Through the middle of our robot's swing reducer runs a standing tube. It guides the cables, carries the reducer's input sleeve and keeps the grease out of the cable way.

Heights are from the underside of the 15 mm steel pan that holds the tube; the pan has a 100 mm hole for it.

- Two ball bearings, 100 x 125 x 13, at 37 to 50 and 166 to 179 mm. Their outer rings turn with the sleeve at up to 740 rpm. A loose spacer stands between the inner rings.
- A shaft seal for 100 mm at 205 to 217 mm, with its lip at 208. It sits in the turning head, which is lowered over the tube blind.
- A turning hood begins at 217 mm.
- The cables need 80 mm of clear bore.

Gear teeth push sideways with up to 2.8 kN at 190 mm. Grease outside, dry inside. Quantity: 1,000 a year.

Bearings and seal all want 100 mm, so one ground journal serves the three. It is 178 mm long and 0.01 mm under size, because the inner rings must slide on. The bore is 88 mm, which leaves a 6 mm wall. At the journal's foot, 2.8 kN x 153 mm bends it with only 11 MPa.

I turn it from C45 hollow bar, which saves boring out a solid.

A 15 mm spigot centres the tube in the pan. Above it a 136 mm flange, 14 mm thick, takes six M6 screws from below. Their holes are blind, so grease can't leak through them. The flange is bedded on the pan in silicone-free liquid gasket, which isn't drawn; without it, grease would creep between the two faces and out past the spigot and the screws. A 106 mm shoulder ends at 37 mm and carries the lower bearing. A ring groove at 179 mm holds the upper one.

The top tapers at 30° to 94.5 mm over its last 5 mm, so that it opens the seal's lip without cutting it. At 215 mm it ends 2 mm below the hood.

CAD program (CadQuery, mm):

```python
"""Cable tube."""

import math
import cadquery as cq

LEAD_IN = 0.5  # chamfer on seats, spigots and shaft ends
NOSE_ANGLE = 30  # of a shaft end that enters a seal against its lip, DIN 3760
SLIP = 0.04
G5 = -0.01
DRILL_POINT = 140
PAN_T = 15

SPIGOT_R = (100 - SLIP) / 2
FLANGE_R, FLANGE_T = 136 / 2, 14
SHOULDER_R, SHOULDER_T = 106 / 2, 8
SEAT_R = (100 + G5) / 2
NOSE_R = 94.5 / 2
BORE_R = 88 / 2
LENGTH = 215
GROOVE_D, GROOVE_Z, GROOVE_W = 97.5, 179, 1.6

SCREW_D, SCREW_PITCH, SCREW_LENGTH = 6, 1, 22
SCREW_CIRCLE = 121

flange_top = PAN_T + FLANGE_T
shoulder_top = flange_top + SHOULDER_T
nose_length = (SEAT_R - NOSE_R) / math.tan(math.radians(NOSE_ANGLE))

blank = (
    cq.Workplane("XZ")
    .polyline(
        [
            # outside
            (SPIGOT_R - LEAD_IN, 0),
            (SPIGOT_R, LEAD_IN),
            (SPIGOT_R, PAN_T),
            (FLANGE_R - LEAD_IN, PAN_T),
            (FLANGE_R, PAN_T + LEAD_IN),
            (FLANGE_R, flange_top - LEAD_IN),
            (FLANGE_R - LEAD_IN, flange_top),
            (SHOULDER_R, flange_top),
            (SHOULDER_R, shoulder_top - LEAD_IN),
            (SHOULDER_R - LEAD_IN, shoulder_top),
            (SEAT_R, shoulder_top),
            (SEAT_R, LENGTH - nose_length),
            (NOSE_R, LENGTH),
            # bore
            (BORE_R + LEAD_IN, LENGTH),
            (BORE_R, LENGTH - LEAD_IN),
            (BORE_R, LEAD_IN),
            (BORE_R + LEAD_IN, 0),
        ]
    )
    .close()
    .revolve(360, (0, 0, 0), (0, 1, 0))
)

groove = (
    cq.Workplane("XY", origin=(0, 0, GROOVE_Z))
    .circle(GROOVE_D / 2 + 5)
    .circle(GROOVE_D / 2)
    .extrude(GROOVE_W)
)

# tapped holes for the cable tube screws, from the underside of the flange
r = SCREW_D / 2
core = (SCREW_D - SCREW_PITCH) / 2
depth = math.ceil(SCREW_LENGTH - PAN_T + 2 * SCREW_PITCH)
drilled = depth + 2 * SCREW_PITCH
point = core / math.tan(math.radians(DRILL_POINT / 2))  # the height of the drill's point

tapped = (
    cq.Workplane("XZ")
    .polyline([(0, 0), (r, 0), (r, depth), (core, depth), (core, drilled), (0, drilled + point)])
    .close()
    .revolve(360, (0, 0, 0), (0, 1, 0))
    .val()
)
holes = (
    cq.Workplane("XY", origin=(0, 0, PAN_T))
    .polarArray(SCREW_CIRCLE / 2, 30, 360, 6)
    .eachpoint(lambda loc: tapped.moved(loc))
)

result = blank.cut(groove).cut(holes)
```
